- Technicians need to see from outside whether a motor-driven vacuum valve is open or shut. This part turns with the crank shaft, 180° between the two, and shows it against a fixed pointer.
- Datum: the gear housing's outer face. The pointer is engraved there, 45.5 mm from the shaft's axis.
- Shaft: 17 mm in diameter, ending 1 mm below the datum, with an M5 thread in its end.
- End bearing: its inner ring, 17 mm inside and 21 mm outside, lies 3 mm below the datum in a 25 mm opening. This part must hold that ring against the shaft's shoulder.
- Heads of the housing's screws stand 8 mm high and come within 40 mm of the axis.
- The shut mark must be set to the pointer at assembly, as the shaft has no index.
- Air at 10 to 60 °C; no load beyond its screw.
- 300 a year.

One screw does two jobs: it fixes the disc to the shaft and clamps the end bearing's inner ring. A 21 mm hub reaches through the 25 mm opening and stands on that ring alone. Its 17.1 mm recess clears the shaft's end by 0.5 mm, so the screw's pull goes into the ring. If the recess bottomed on the shaft first, the ring would be loose.

The grip is by friction, with no key or pin. The disc can therefore be turned to bring the shut mark to the pointer before the screw is tightened.

At 79 mm the disc is nearly as large as the housing's screw heads allow, with 0.5 mm to spare, and its edge comes close to the pointer. Its 4 mm plate runs 0.5 mm above the housing.

The marks are engraved 0.3 mm deep and cannot peel: two triangles for open, and opposite them two triangles with a bar between for shut. The disc is turned from 6061-T6 and anodised black. Anodised with it, the marks would be black on black and hard to read, so they are engraved after anodising, which leaves them bright. This takes a second set-up, in which a screw through the disc's middle holds it.

CAD program (OpenSCAD, mm):

```openscad
// Position disc. z = 0 is the underside of its plate, 0.5 mm above the housing's outer face.
// END_Z, BOX_Z and DISC_Z are heights along the shaft from the valve's middle.

$fn = 180;

END_BEARING = [17, 30, 7];
END_Z = 94;
BOX_Z = 64;
BOX_T = 40;
DISC_D = 79;
DISC_T = 4;
MARK_R = 28;
MARK_DEPTH = 0.3;
DISC_Z = BOX_Z + BOX_T + 0.5;
eps = 0.01;

// The half section of a turned piece.
module section(outside, inside) {
    reversed = [for (i = [len(inside) - 1 : -1 : 0]) inside[i]];
    polygon([for (p = concat(outside, reversed)) [p[0] / 2, p[1]]]);
}

// An engraved triangle.
module arrow(x, y, size, angle) {
    translate([x, y])
        rotate(angle)
            offset(r = 0.65) offset(delta = -0.65)
                circle(size, $fn = 3);
}

DISC_HUB = END_Z + END_BEARING[2] - DISC_Z;
DISC_OUTSIDE = [[21, DISC_HUB], [21, 0], [DISC_D, 0], [DISC_D, DISC_T - 1], [DISC_D - 2, DISC_T]];
DISC_INSIDE = [[END_BEARING[0] + 0.1, DISC_HUB], [END_BEARING[0] + 0.1, DISC_HUB + 2.5], [5.5, DISC_HUB + 2.5], [5.5, DISC_T]];

// Two triangles for open, and two with a bar between them for shut.
// Engraved after the disc is anodised black, so that they stay bright.
module disc_marks() {
    for (j = [1, -1]) {
        arrow(MARK_R, j * 4.3, 4.5, -j * 90);
        arrow(-MARK_R, j * 5.5, 4.5, -j * 90);
    }
    translate([-MARK_R, 0])
        hull()
            for (x = [-1, 1])
                translate([x * (7 - 1.5) / 2, 0])
                    circle(d = 1.5);
}

difference() {
    rotate_extrude()
        section(DISC_OUTSIDE, DISC_INSIDE);
    translate([0, 0, DISC_T - MARK_DEPTH])
        linear_extrude(MARK_DEPTH + eps)
            disc_marks();
}
```
